A tilt servo stands on end in a round housing, 23.5 mm across, which needs a lid that also holds the servo's upper end. Take the housing's axis and top face as datum.

- Housing: 1.7 mm pilots, 6.2 mm deep, at y = ±8.8; locating sockets, 2.4 mm across and 2 mm deep, at (3.6, 8.8) and (-3.6, -8.8).
- Servo: its upper tab, 12.1 mm wide, rises 4.55 mm above the datum. It bears toward +x at x = -4.5, with its hole at z = 2.45.
- The servo's lead, 3.4 × 1.1 mm, comes up at x = 6.2.
- A bearing plate, 12.6 mm wide, lies against x = 11.5. Its two M2 screws enter at y = ±4, z = 2.25, and help carry 15 N.
- A bracket swings overhead, 19 mm from an axis at z = -6.05.
- Servo torque: 0.147 N·m about x, on tab screws 28 mm apart.

Yearly need: 200, for indoor use.

Three sets of screws meet in this lid, and they set its thickness. The bearing plate's screws enter from the side at mid-height. In 4.5 mm of PLA their 1.7 mm pilots have 1.4 mm above and below.

The servo's tab sits in an open recess, against a face with its own pilot. At stall that screw sees 0.147 / 0.028 = 5.25 N sideways.

The two screws down into the housing have recesses 2 mm deep, so M2 socket heads finish flush. The recesses open to the side, and 2.5 mm of material stays under each head.

Two 2 mm pegs locate the lid with 0.2 mm of play a side. A 4 mm notch, open toward +x, lets the lead rise and lets the lid be fitted round it. The upper edge is chamfered 1.2 mm.

It is printed solid on its top face with the pegs up. The roofs of the screw recesses are bridges of 4.2 mm, short enough to print without support.

The part in OpenSCAD (millimetres):

```openscad
// Body top.

$fn = 192;

M2_CLEAR = 2.4;
M2_PILOT = 1.7;
PLAY = 0.25;  // a side, round a servo in its pocket
BED_EDGE = 0.3;  // chamfer of the pegs' ends, and of the pilots' mouths
SERVO_L = 22.6;
SERVO_W = 12.1;
SHAFT_OFFSET = 5.5;  // from the middle of the case
TAB_PITCH = 28;
POCKET_L = SERVO_L + 2 * PLAY;
POCKET_W = SERVO_W + 2 * PLAY;
BODY_D = 23.5;
WALL_END = 9.2;
LUG_BLEND = 1.5;
AXIS_H = 26;  // tilt axis above the housing's underside
TAB_SEAT_X = -4.5;
IDLER_X = 11.5;
FLOOR_H = AXIS_H - SHAFT_OFFSET - POCKET_L / 2;
BODY_H = FLOOR_H + POCKET_L;
CAP_T = 4.5;
CAP_EDGE = 1.2;
CAP_SCREW_Y = 8.8;
CAP_RECESS_W = 4.2;
CAP_RECESS_H = 2;
NOTCH_W = 4;
NOTCH_X = 5.2;
UPPER_TAB_H = AXIS_H - SHAFT_OFFSET + TAB_PITCH / 2;
PEG_D = 2;  // locate the cap
PEG_H = 1.6;
PEG_X = 3.6;
PEG_Y = 8.8;
PILOT_DEPTH = 6.2;
IDLER_HIGH_H = BODY_H + CAP_T / 2;
IDLER_SCREW_Y = 4;
eps = 0.01;

// Place, way along x, diameter, depth
CAP_PILOTS = [
    for (way = [1, -1])
        [[IDLER_X, way * IDLER_SCREW_Y, IDLER_HIGH_H - BODY_H], -1, M2_PILOT, PILOT_DEPTH],
    [[TAB_SEAT_X, 0, UPPER_TAB_H - BODY_H], 1, M2_PILOT, PILOT_DEPTH]
];

// The room of pilot holes, each with its lead-in.
module pilot_holes(pilots) {
    for (p = pilots)
        translate(p[0])
            rotate([0, 90 * p[1], 0]) {
                translate([0, 0, -eps])
                    cylinder(d = p[2], h = p[3] + eps);
                translate([0, 0, -eps])
                    cylinder(r1 = p[2] / 2 + BED_EDGE + eps, r2 = p[2] / 2, h = BED_EDGE + eps);
            }
}

// The round part of the housing, its top edge chamfered.
module round_housing() {
    cylinder(d = BODY_D, h = CAP_T - CAP_EDGE);
    translate([0, 0, CAP_T - CAP_EDGE])
        cylinder(r1 = BODY_D / 2, r2 = BODY_D / 2 - CAP_EDGE, h = CAP_EDGE);
}

// The lug that carries the bearing plate, its long top edges chamfered.
module lug() {
    w = POCKET_W / 2;
    rotate([90, 0, 90])
        linear_extrude(IDLER_X)
            polygon([
                [-w, 0], [w, 0], [w, CAP_T - CAP_EDGE],
                [w - CAP_EDGE, CAP_T], [-w + CAP_EDGE, CAP_T], [-w, CAP_T - CAP_EDGE]
            ]);
}

// The blend at the lug's root, with the chamfer carried round it.
module lug_root() {
    y = POCKET_W / 2 + LUG_BLEND;
    x = sqrt(pow(BODY_D / 2 + LUG_BLEND, 2) - y * y);
    difference() {
        linear_extrude(CAP_T)
            polygon([[0, 0], [x, -y], [x, y]]);
        for (way = [1, -1])
            translate([x, way * y, 0]) {
                translate([0, 0, -eps])
                    cylinder(r = LUG_BLEND, h = CAP_T - CAP_EDGE + eps);
                translate([0, 0, CAP_T - CAP_EDGE])
                    cylinder(r1 = LUG_BLEND, r2 = LUG_BLEND + CAP_EDGE + eps, h = CAP_EDGE + eps);
            }
    }
}

module housing() {
    intersection() {
        union() {
            round_housing();
            lug();
            lug_root();
        }
        translate([-WALL_END, -BODY_D, -1])
            cube([WALL_END + IDLER_X, 2 * BODY_D, CAP_T + 2]);
    }
}

module peg() {
    translate([0, 0, -PEG_H])
        cylinder(r1 = PEG_D / 2 - BED_EDGE, r2 = PEG_D / 2, h = BED_EDGE);
    translate([0, 0, -PEG_H + BED_EDGE])
        cylinder(d = PEG_D, h = PEG_H - BED_EDGE + eps);
}

difference() {
    union() {
        housing();
        // Pegs that locate it on the main body
        for (way = [1, -1])
            translate([way * PEG_X, way * PEG_Y, 0])
                peg();
    }

    // Seat of the upper tab, and the notch for the lead
    translate([TAB_SEAT_X - BODY_D, -POCKET_W / 2, -eps])
        cube([BODY_D, POCKET_W, CAP_T + 2 * eps]);
    translate([NOTCH_X, -NOTCH_W / 2, -eps])
        cube([BODY_D, NOTCH_W, CAP_T + 2 * eps]);

    for (way = [1, -1]) {
        // Screw recesses, open to the side
        translate([0, 0, CAP_T - CAP_RECESS_H])
            linear_extrude(CAP_RECESS_H + eps)
                hull()
                    for (y = [CAP_SCREW_Y, CAP_SCREW_Y + CAP_RECESS_W])
                        translate([0, way * y])
                            circle(d = CAP_RECESS_W);
        translate([0, way * CAP_SCREW_Y, -eps])
            cylinder(d = M2_CLEAR, h = CAP_T + 2 * eps);
    }

    pilot_holes(CAP_PILOTS);
}
```
